Inside a toy-size gearbox, a double gear spins freely on a 2 mm steel spindle whose ends are knurled to 2.15 mm. An 11-tooth nylon pinion drives it at 3:1, and it drives a 30-tooth nylon wheel; both have module 0.5, with profile shifts of +0.25 and −0.25, and sit on one pin at a nominal 11 mm. Heights from the case's joint are −3.15 to 1.0 for the driving pinion and 3.4 to 4.7 for the driven wheel, whose 4 mm hub starts at 1.1. A shaft end at −1.7 and another gear at 5.2 close the space, and crown teeth pass below with their tips at −2.1. A stall puts 2.5 N on the driven wheel's teeth; the speed is about 600 rpm, in grease. 40,000 a year.

Both partners are nylon, so this gear is acetal: unlike plastics wear each other less. Moulding gives wheel, pinion and bore in one shot.

The teeth follow from the layout. 3:1 on 11 teeth makes the wheel 33, and the pinion has 2 x 11 / 0.5 − 30 = 14. The shifts mirror the partners', −0.25 and +0.25, so both meshes keep the same centre distance.

The wheel is 2.2 mm thick, from −1.4 to 0.8, under the neighbour's hub. The pinion runs on to 5.1, further than its mesh needs, because its end then keeps the gear in place; a 0.2 mm hub does so below. Each end has 0.1 mm of play.

The bore is 2.25 mm, to slip over the knurl. The pinion carries the larger load and has roots of R 0.25; its end is chamfered so that the next wheel slides into mesh. The gate lies in a dimple 0.5 mm deep, so its stub cannot touch the crown teeth.

The model, in build123d:

```python
"""Idler gear."""

from math import acos, cos, degrees, pi, radians, sin, tan
from build123d import *

UP = (Align.CENTER, Align.CENTER, Align.MIN)
DOWN = (Align.CENTER, Align.CENTER, Align.MAX)
CUT = Mode.SUBTRACT
SIDES = (1, -1)
END_PLAY = 0.1
LEAD_IN = 0.3  # chamfer of bores, pins and the ends of teeth
MODULE, PRESSURE_ANGLE, SHIFT, THINNING, PINION_ADDENDUM = 0.5, 20, 0.25, 0.05, 0.9
IDLER_TEETH = 33
IDLER_PINION_TEETH = 14
ROOT_ROUND = 0.25  # radius at the roots of the pinion's teeth; the wheel's are left sharp
KNURL_D = 2.15
IDLER_BORE = KNURL_D + END_PLAY  # it slips over the spindle's knurl
GEAR_HUB_D = 4
IDLER_FOOT, IDLER_BACK, IDLER_FACE, IDLER_TOP = -1.6, -1.4, 0.8, 5.1
GATE_R, GATE_DIMPLE_D, GATE_DIMPLE_DEPTH = 4.5, 3, 0.5  # gates lie in the wheels' backs, and are sunk where another gear runs past


def polar(r, angle):
    return r * cos(radians(angle)), r * sin(radians(angle))


def mouth(d, z):
    """The lead-in of a hole of diameter d that goes up from the height z."""
    with BuildPart() as cone:
        with Locations((0, 0, z)):
            Cone(d / 2 + LEAD_IN, d / 2, LEAD_IN, align=UP)
    return cone.part


def bore(d, start, end):
    """A hole along z with a lead-in at its lower end."""
    with BuildPart() as hole:
        with Locations((0, 0, start)):
            Cylinder(d / 2, end - start, align=UP)
        add(mouth(d, start))
    return hole.part


def tip_radius(teeth, shift, module=MODULE):
    return module * (teeth / 2 + shift + (PINION_ADDENDUM if shift > 0 else 1))


def root_radius(teeth, shift, module=MODULE):
    return module * (teeth / 2 + shift - 1.25)


def spur(teeth, shift, z, module=MODULE, rounded=False):
    """Involute teeth at height z, the first on +x."""
    alpha = radians(PRESSURE_ANGLE)
    base, root, tip = module * teeth / 2 * cos(alpha), root_radius(teeth, shift, module), tip_radius(teeth, shift, module)
    start = max(base, root)

    def half(r):
        roll = acos(min(base / r, 1))
        return degrees((pi / 2 + 2 * shift * tan(alpha) - THINNING / module) / teeth + tan(alpha) - alpha - tan(roll) + roll)

    with BuildSketch(Plane.XY.offset(z)) as gear:
        with BuildLine():
            for k in range(teeth):
                middle = k * 360 / teeth
                for s in SIDES:
                    ThreePointArc([polar(r, middle + s * half(r)) for r in (start, (2 * start + tip) / 3, tip)])
                    if base > root:
                        Line(polar(root, middle + s * half(base)), polar(base, middle + s * half(base)))
                Line(polar(tip, middle - half(tip)), polar(tip, middle + half(tip)))
                Line(polar(root, middle + half(start)), polar(root, middle + 360 / teeth - half(start)))
        make_face()
        if rounded:
            fillet(gear.vertices().sort_by_distance((0, 0, 0))[:2 * teeth], ROOT_ROUND)
    return gear.sketch


def tooth_ends(teeth, z, shift=SHIFT, module=MODULE):
    """What is chamfered off a pinion's upper end, so that the next wheel slides into mesh."""
    tip = tip_radius(teeth, shift, module)
    with BuildPart() as ring:
        with BuildSketch(Plane.XZ):
            Polygon((tip - 2 * LEAD_IN, z), (tip + 2 * LEAD_IN, z - 2 * LEAD_IN), (tip + 2 * LEAD_IN, z), align=None)
        revolve(axis=Axis.Z)
    return ring.part


def gate_dimple(z):
    """In a wheel's back at the height z."""
    with BuildPart() as dimple:
        with Locations((GATE_R, 0, z)):
            Cone(GATE_DIMPLE_D / 2, GATE_DIMPLE_D / 2 - LEAD_IN, GATE_DIMPLE_DEPTH, align=UP)
    return dimple.part


with BuildPart() as idler:
    extrude(spur(IDLER_TEETH, -SHIFT, IDLER_BACK), IDLER_FACE - IDLER_BACK, dir=(0, 0, 1))
    extrude(spur(IDLER_PINION_TEETH, SHIFT, IDLER_FACE, rounded=True), IDLER_TOP - IDLER_FACE, dir=(0, 0, 1))
    with Locations((0, 0, IDLER_BACK)):
        Cylinder(GEAR_HUB_D / 2, IDLER_BACK - IDLER_FOOT, align=DOWN)
    add(tooth_ends(IDLER_PINION_TEETH, IDLER_TOP), mode=CUT)
    add(bore(IDLER_BORE, IDLER_FOOT, IDLER_TOP), mode=CUT)
    add(gate_dimple(IDLER_BACK), mode=CUT)

result = idler.part
```
